Two of these form the side walls of the box column that carries an X-ray tube and swings sideways, so 500 are needed a year. Take the foot plate's rear face and the swing axis as datums: the foot plate reaches up to 133 mm at one wall and 165 mm at the other, where it rises to 201 mm from 90 mm off the centreline outward, the column's front plate has its rear face 45 mm forward and its back plate has its front face 155 mm rearward, both from 185 mm up to about 770 mm. Between the walls slides a 152 mm tube on the centreline, while a gearmotor's flank stands 91.6 mm out from that line; a junction box with two M5 screws, one 64 mm above the other, about a point 50 mm rearward and 615 mm up, sends its cables into the column, and the swing torque is 1,500 N m. Six M8 x 40 cap screws, put in from the rear once the column is welded, hold the foot on a 150 mm circle about the swing axis; their heads, 13 mm across and 8 mm high, lie on its rear face, one on each side level with the axis.

The sliding tube and the gearmotor leave a band from 76 to 91.6 mm off the centreline. An 8 mm plate from 82 to 90 mm fits it, with 6 mm to the tube and 1.6 mm to the motor; at one wall its outer face lies against the foot's taller edge. But level with the swing axis a screw head on the foot reaches 75 + 6.5 = 81.5 mm out, and a plain edge would leave it 0.5 mm: too little for a welded plate, and no room for a weld inside. So the edge that stands on the foot has a notch 20 mm high and 50 mm deep with 5 mm inner corners, centred on the height of the swing axis, and the welds stop at the notch. It is that deep because the whole screw, 40 + 8 = 48 mm with its head, has to come into line with its hole beside the finished wall. I use S355, laser-cut, because the wall is welded to the foot, front and back.

The outline follows those three plates: it stands against the foot's rear face, then steps forward 45 mm above the foot to meet the front. The lower rear corner is cut away on a slope.

A 125 x 160 mm window with 40 mm corners lets the cables in below the junction box. It leaves 75 mm of width. If the two walls take the whole torque as a couple 172 mm apart, each carries 8.7 kN, and 8,700 / (75 x 8) = 14.5 MPa. The notch leaves 31 mm to the sloping edge: even if all 8.7 kN passed there, it would be 8,700 / (31 x 8) = 35.1 MPa, little for S355. The box's two M5 threads are tapped straight into the plate.

CAD program (CadQuery, mm):

```python
"""Column cheek.

Drawn with x forward, y out from the centreline and z up: the foot's rear face is x = -685, the swing axis y = 0, z = 415.
The finished solid is then moved so that its origin is at its middle, x = -740, y = 86, z = 770 as drawn.
"""

import cadquery as cq

SIDES = (-1, 1)
FOOT_X, BACK_X, FRONT_X, CHEEK_Y, COLUMN_TOP = (-685, -665), (-855, -840), (-640, -630), (84, 92), 1190
PIVOT_Z = 415  # the swing axis
THICKNESS = CHEEK_Y[1] - CHEEK_Y[0]
MIDDLE = (-740, 86, 770)


def sheet():
    """The cheek's outer face, drawn in x, z; extrusions go inward, along -y."""
    return cq.Workplane("XZ", origin=(0, CHEEK_Y[1] - 2, 0))


def corner(x, z):
    """The edge across the plate at x, z."""
    return cq.selectors.NearestToPointSelector((x, MIDDLE[1], z))


def oblong(u, v, radius):
    return (
        sheet()
        .center(sum(u) / 2, sum(v) / 2)
        .rect(u[1] - u[0], v[1] - v[0])
        .extrude(THICKNESS)
        .edges("|Y")
        .fillet(radius)
    )


plate = (
    sheet()
    .polyline([
        (FOOT_X[0], 350),
        (FOOT_X[0], 585),
        (FRONT_X[0], 600),
        (FRONT_X[0], COLUMN_TOP),
        (BACK_X[1], COLUMN_TOP),
        (BACK_X[1], 520),
        (FOOT_X[0] - 50, 350),
    ])
    .close()
    .extrude(THICKNESS)
    .edges(corner(FOOT_X[0], 585)).fillet(5)
    .edges(corner(BACK_X[1], 520)).fillet(40)
    .edges(corner(FOOT_X[0] - 50, 350)).fillet(10)
)

window = oblong((-815, -690), (800, 960), 40)
notch = oblong((FOOT_X[0] - 50, FOOT_X[0] + 10), (PIVOT_Z - 10, PIVOT_Z + 10), 5)  # room for a foot screw; the welds stop here

# Tapped right through for the distributor screws
screw_holes = (
    sheet()
    .pushPoints([(-735, 1030 + s * 32) for s in SIDES])
    .circle(5 / 2)
    .extrude(THICKNESS)
)

cheek = plate.cut(window).cut(notch).cut(screw_holes)

result = cheek.translate(tuple(-v for v in MIDDLE))
```
